The tray of a laboratory shaker is driven by an upright 20 mm crankshaft. This part carries the shaft on the machine's base plate. Datum: centre of the plate's top, heights in mm.
- Bearings: two 6204, 20 x 47 x 14.
- Plate: 15 thick, with a 55.5 hole in the middle and countersunk holes for M5 screws from below at (±24.5, ±24.5).
- The shaft ends level with the plate's underside and needs 3 below the lower bearing for a circlip.
- A wheel on the shaft begins at height 34.5.
- The tray pulls with up to 800 N at height 111, a counterweight with 333 N the opposite way at height 52.5. Both pulls turn with the shaft, at up to 2,500 rpm.
- Room above the plate: 96 across.
- The machine works in rooms of 5 to 40 °C.
- 600 a year.

The tray pulls far above the bearings, so they should stand as far apart as the height allows. A 55 mm spigot takes the lower one 12 mm down into the plate. The block is 45.5 mm long, ends 1 mm under the wheel, and holds the bearings' middles 31.5 mm apart. The upper one carries (800 x 116 - 333 x 57.5) / 31.5 = 2.3 kN. With the whole block above the plate they would be 19.5 mm apart, and it would carry 3.5 kN.

The pull travels round the outer rings, which would creep if loose, so they are pressed into a 46.98 mm bore. The press alone doesn't hold them when warm: on 47 mm, aluminium outgrows steel by 0.55 µm per degree, so a ring at its lower limit, 46.989 mm, has lost its 9 µm of press by 37 °C. At 40 °C it would be 2 µm loose. The outer rings are therefore glued in with bearing retainer as well: a thin film on each seat, kept off the bearings' shields and cured before the machine first runs. The bore runs straight through and is turned in one chucking, which lines up both seats. Each bearing is pressed against a circlip in a 49.5 mm groove.

The 80 mm body, of 6061 aluminium, stands on the plate. The tilt there, 71 N m, puts at most 71 / 0.0746 = 0.95 kN on one M5 screw.

The model, in build123d:

```python
"""Bearing block. Carries the crankshaft in two bearings, each pressed against a circlip; its spigot reaches down into the base plate.
z = 0 is the spigot's lower end, 12 below the plate's top."""

from math import radians, tan
from build123d import *

PITCH = {3: 0.5, 4: 0.7, 5: 0.8, 6: 1, 10: 1.5}
UP = (Align.CENTER, Align.CENTER, Align.MIN)


def four(x, y, at=(0, 0)):
    return [(at[0] + i * x, at[1] + j * y) for j in (-1, 1) for i in (-1, 1)]


BASE_T = 15
FOOT_H = 8
DECK = FOOT_H + BASE_T
EDGE = 0.5
BEARING_D = 47
MAIN_W = 14
SEAT_D = BEARING_D - 0.02  # pressed and glued with bearing retainer: warm aluminium outgrows the rings
SHAFT_END = 3
SEAT_GROOVE_D, SEAT_GROOVE_W, SEAT_CLIP_T = 49.5, 1.85, 1.75  # DIN 472 47 x 1.75
BLOCK_D, BLOCK_L, SPIGOT_D, BLOCK_THREAD, BLOCK_SCREWS = 80, 45.5, 55, 18, four(24.5, 24.5)
BLOCK_Z = FOOT_H + SHAFT_END
SPIGOT_L = DECK - BLOCK_Z
SEAT_GROOVE_AT = MAIN_W + SEAT_CLIP_T - SEAT_GROOVE_W


def drill_depth(thread, depth):
    return depth + 3 * PITCH[thread]


def blind_hole(d, depth, thread=0):
    """A hole from z = 0 downward that ends in the drill's point; with a thread, depth is that of the thread."""
    r = (d - PITCH[d] if thread else d) / 2
    full = drill_depth(d, depth) if thread else depth
    step = [(d / 2, -depth), (r, -depth)] if thread else []
    return turned([(0, 0), (d / 2, 0), *step, (r, -full), (0, -full - r / tan(radians(59)))])


def turned(profile):
    """The solid of (radius, z) points about z."""
    with BuildPart(mode=Mode.PRIVATE) as part:
        with BuildSketch(Plane.XZ):
            Polygon(*profile, align=None)
        revolve(axis=Axis.Z)
    return part.part


thread = blind_hole(5, BLOCK_THREAD, thread=True)
with BuildPart() as block:
    Cylinder(SPIGOT_D / 2, SPIGOT_L, align=UP)
    with Locations((0, 0, SPIGOT_L)):
        Cylinder(BLOCK_D / 2, BLOCK_L - SPIGOT_L, align=UP)
    Hole(SEAT_D / 2)
    ends = block.edges().filter_by(GeomType.CIRCLE).group_by(Axis.Z)
    chamfer(ends[0] + ends[-1], EDGE)
    with Locations((0, 0, SEAT_GROOVE_AT), (0, 0, BLOCK_L - SEAT_GROOVE_AT - SEAT_GROOVE_W)):
        Cylinder(SEAT_GROOVE_D / 2, SEAT_GROOVE_W, align=UP, mode=Mode.SUBTRACT)
    with Locations(*[(x, y, SPIGOT_L) for x, y in BLOCK_SCREWS]):
        add(thread, rotation=(180, 0, 0), mode=Mode.SUBTRACT)

result = block.part
```
